Four doors close the side of a hospital robot and wrap round its upright corners. The outer skin of a door is wanted, the same piece for all four: 1,200 a year.

- Datum: the line where the planes of side and end face would meet; a runs along the side, b along the end. The corner between them has a radius of 100.
- The next door begins at a = 382. A fixed shell, 3.5 thick, ends at b = 101.
- The door turns by 110 degrees about an upright axis at a = 15, b = 76.
- Each door has 417 of height, gaps included.
- Two ribs and a pan inside are bonded to the skin; their edges lie 3.6 inside the outer face.
- A recessed pull, 30 x 90 with 8 mm corners and a 36 x 96 flange, sits at a = 330, at half height.
- Knocks from trolleys; daily disinfectant.

A large, gently curved sheet that takes knocks suits vacuum-formed ABS, and 1,200 a year from one tool pay for it easily. The wall of 3.5 mm leaves 0.1 mm for glue on the ribs. It is painted.

The skin wraps the corner almost fully, so its last strip would be nearly parallel to the pull: 1.4 degrees of draft. I lay it on the tool turned by 12 degrees, which gives that strip 13 degrees and lets it release.

It ends at b = 97.5. Its furthest point there swings 26.2 mm from the hinge's axis, and the shell's nearest corner is 27.5 mm away, so the door opens with 1.3 mm to spare. The free edge at a = 378 leaves 4 mm to the next door at the outer face. It is trimmed square to the tilted tool, so the gap narrows to 2.5 mm at the inner face.

At 412.5 mm high, with the pull's 30.4 x 90.4 mm opening at half height, the skin can be turned over. One piece thus serves left and right, upper and lower.

The model, in OpenSCAD:

```openscad
// Door skin, turned by 12 degrees about the origin, which is the robot's middle. Before that turn the
// brief's datum stands at x = 280, y = -380; a runs along +y and b along -x. z = 0 is half height.

$fn = 96;

WIDTH = 560;
LENGTH = 760;
CORNER = 100;
HALF_W = WIDTH / 2;
HALF_L = LENGTH / 2;
SKIN = 3.5;
DOOR_X = 182.5;
DOOR_H = 412.5;
DOOR_GAP = 4;
DOOR_PULL_ANGLE = 12;
PULL = [30, 90, 16];
PULL_Y = -50;

DOOR_HINGE_EDGE_X = DOOR_X * cos(DOOR_PULL_ANGLE) + HALF_L * sin(DOOR_PULL_ANGLE);
DOOR_FREE_EDGE_Y = HALF_W * sin(DOOR_PULL_ANGLE) - DOOR_GAP / 2 * cos(DOOR_PULL_ANGLE);

module rounded_rectangle(size, r) {
    offset(r = r)
        square([size[0] - 2 * r, size[1] - 2 * r], center = true);
}

module plan(inset = 0) {
    rounded_rectangle([WIDTH - 2 * inset, LENGTH - 2 * inset], CORNER - inset, $fn = 360);
}

// the skin is drawn as it lies on its forming tool, with the pull along +x
module door_mould() {
    rotate([0, 0, DOOR_PULL_ANGLE]) children();
}

module pull_opening() {
    rounded_rectangle([PULL[0] + 0.4, PULL[1] + 0.4], 8);
}

module skin() {
    difference() {
        linear_extrude(height = DOOR_H, center = true)
            intersection() {
                door_mould()
                    difference() {
                        plan();
                        plan(SKIN);
                    }
                translate([DOOR_HINGE_EDGE_X, DOOR_FREE_EDGE_Y - LENGTH])
                    square([WIDTH, LENGTH]);
            }
        door_mould()
            translate([HALF_W, PULL_Y, 0])
                rotate([90, 0, 90])
                    linear_extrude(height = 4 * SKIN, center = true)
                        pull_opening();
    }
}

skin();
```
